Where a fan's shaft crosses the insulated back wall of an oven, loose wool must be kept off it. The shaft is 14 mm thick and turns at 1400 rpm. From the hot face of the wall outward, there is a 1 mm sheet, then wool up to 48 mm, and the flat face of the motor at 60 mm. The hot side is at up to 400 °C. The part must never touch the shaft, and should let little hot air through to the motor. It bears no load but the wool's light pressure. 200 are needed a year.

A plain piece of tube does the whole job: 20 mm outside, 1.5 mm wall, in 304 because one end is at oven temperature. It is sawn from stock and welded by one end to the hot sheet, so nothing has to hold it at the motor.

The 17 mm bore leaves 1.5 mm all round the shaft. That covers small errors in centring the motor, and keeps the ring through which air can leak to about 73 mm². A larger tube would only leak more.

It is 57 mm long: it starts on the back of the 1 mm sheet and ends 10 mm past the wool, 2 mm before the motor's face, so it can't rub there. The 1.5 mm wall is easy to weld to thin sheet. Both ends are square cuts and need only deburring.

The model, in FreeCAD:

```python
"""Shaft sleeve."""

import FreeCAD as App
import Part
from FreeCAD import Vector

SKIN = 1
DEPTH = 1080
LINER_Y = (57, 1022)
SHAFT_SLEEVE = (20, 1.5)


def make_tube(d, wall, length):
    outer = Part.makeCylinder(d / 2, length)
    inner = Part.makeCylinder(d / 2 - wall, length)
    return outer.cut(inner)


result = make_tube(*SHAFT_SLEEVE, DEPTH - LINER_Y[1] - SKIN)
Part.show(result)
```
